This closes the outer end of a box-shaped arm that carries a removable ingredient cup.

- Datum: the arm's turning axis for widths, and the lowest edge of its side walls for heights.
- Side walls: outer faces 49 mm left and 36 mm right of the axis. The left wall starts at height 0, the right one at 8 mm; both end at 66.8 mm.
- The cup's rim, 1.2 mm thick, rests on the walls and stops 0.3 mm short of this part, which must keep it from sliding off. The cup hangs from its rim down to height 11 mm, its wall also 0.3 mm from this part.
- A flap under the cup swings down inside, its free edge 0.8 mm from this part; its underside is 9.1 mm up when shut.
- The flap's hinge, farther in, spans from 42.5 mm left to 7.5 mm right, between heights 0.8 and 10.8 mm. Shield it from knocks and splashes from the end.
- Steam and daily wiping. Yearly need: 300.

With the cup's wall only 0.3 mm away and the flap's edge 0.8 mm, nothing may stand inward, so this is a flat plate with no fold. It is cut by laser from 1.21 mm stainless 304 and welded over the ends of both side walls, 85 mm wide to match their outer faces.

The top is at 68 mm, 1.2 mm above the walls. That small upstand stops the cup's rim and finishes level with it, so a cloth passes over without catching.

The lower edge is stepped. From the left side to 8 mm right of the axis it goes down to height 0 and covers the hinge's full width. From there it rises to 8 mm, in line with the right wall, and still hides the edge of the shut flap.

The part in OpenSCAD (millimetres):

```openscad
// Tray end, drawn lying flat: x is the width from the arm's turning axis, y the height, and the outer face is at z = 0.

$fn = 96;

SKIN = 1.21;
BRACKET = 3.04;
TRAY_X = [-49, 36];
TRAY_H = 68;
TRAY_STEP = [8, 11];

ARM_FLOOR_Z = TRAY_STEP[1] - BRACKET;
height = TRAY_H;

// A flat blank under z = 0.
module flat(points, t) {
    translate([0, 0, -t])
        linear_extrude(height = t)
            polygon(points);
}

flat([
    [TRAY_X[0], 0],
    [TRAY_STEP[0], 0],
    [TRAY_STEP[0], ARM_FLOOR_Z],
    [TRAY_X[1], ARM_FLOOR_Z],
    [TRAY_X[1], height],
    [TRAY_X[0], height]
], SKIN);
```
